- Structure inside the narrow nose of a laboratory control tower: it carries three dosing pumps, holds the covers and ties the floor to the deck.
- Dimensions in mm from the tower's rear face (x), its connection side (y) and the bench (z).
- Pumps: 68 square, 0.4 kg each, seated on the plane x = 432 at y = 357.5, z = 126, 240 and 354. A 40 motor extends 72 behind each. Two M4 screws sit on a diagonal: one 27 toward high y and 27 up from the centre, the other 27 toward low y and 27 down.
- Floor: underside z = 20, with an 18 high upstand whose front is x = 430.5, y = 304 to 411.
- Deck: a downward flange at y = 295.5, x = 356 to 398, z = 469.5 to 487.5. It brings part of the screen post's 16 N m.
- Front cover: slips over from y = 293.7 to 421.3; M4 screws on both sides at x = 379, z = 60 and 428.
- Side cover: M4 screws on the low-y side at x = 363, same heights.
- Yearly need: 300.

The pumps need a flat front and the covers need two sides, so the frame is a channel: one front plate with both sides bent back 80 mm. It is laser-cut from 1.52 mm DC01 and bent. Powder coating waits until the frame is welded to floor and deck, as spot welds need bare steel.

The channel is 127 mm wide, which leaves the front cover 0.3 mm a side. Its sides reach back to x = 352, behind both rows of cover screws.

Three 44 mm holes give each motor 2 mm all round. Twelve 5.4 mm holes take pressed-in M4 nuts, six for pumps and six for covers, so every screw is driven from outside with no spanner behind.

The front plate ends at z = 410. The low-y side continues to z = 484, where it overlaps the deck's flange by 14.5 mm for spot welds. The other side only has to hold a screw at z = 428 and stops at 440. At the bottom, the front plate laps the floor's upstand and is welded to it.

The part in CadQuery (millimetres):

```python
"""Nose frame."""

import cadquery as cq

SHEET = 1.52
WALL = 4
WIDTH = 425
FLOOR = 20
NOSE_Y = 290
BEZEL_X = 371
FRAME_X = 432
DECK = 486
PUMP_Y = (NOSE_Y + WIDTH) / 2
PUMP_ZS = (126, 240, 354)
PUMP_SCREW = 27
NOSE_SCREW_ZS, SEAM_SCREW = (60, 428), 8


def block(low, high):
    return cq.Workplane(origin=low).box(*(b - a for a, b in zip(low, high)), centered=False)


CLINCH = 5.4
PUMP_SCREWS = [(PUMP_Y + s * PUMP_SCREW, z + s * PUMP_SCREW) for z in PUMP_ZS for s in (-1, 1)]
SIDE_SCREWS = [(BEZEL_X - SEAM_SCREW, z) for z in NOSE_SCREW_ZS]
BEZEL_SCREWS = [(BEZEL_X + SEAM_SCREW, z) for z in NOSE_SCREW_ZS]

left, right, top, back = NOSE_Y + WALL, WIDTH - WALL, 410, 352

# The channel: a web with a leg bent back along each side
inside = (
    block((back, left + SHEET, FLOOR), (FRAME_X - SHEET, right - SHEET, top))
    .edges("|Z and >X")
    .fillet(SHEET)
)
frame = (
    block((back, left, FLOOR), (FRAME_X, right, top))
    .edges("|Z and >X")
    .fillet(2 * SHEET)
    .cut(inside)
)

# The legs run on above the web
frame = frame.union(block((back, left, top), (398, left + SHEET, DECK - 2)))
frame = frame.union(block((back, right - SHEET, top), (398, right, 440)))

# Clinch holes in the legs
for y, screws in ((left, SIDE_SCREWS + BEZEL_SCREWS), (right, BEZEL_SCREWS)):
    frame = frame.cut(
        cq.Workplane("XZ", origin=(0, y, 0))
        .pushPoints(screws)
        .circle(CLINCH / 2)
        .extrude(SHEET, both=True)
    )

# Pump openings and their clinch holes in the web
for d, places in ((44, [(PUMP_Y, z) for z in PUMP_ZS]), (CLINCH, PUMP_SCREWS)):
    frame = frame.cut(
        cq.Workplane("YZ", origin=(FRAME_X, 0, 0))
        .pushPoints(places)
        .circle(d / 2)
        .extrude(SHEET, both=True)
    )

result = frame
```
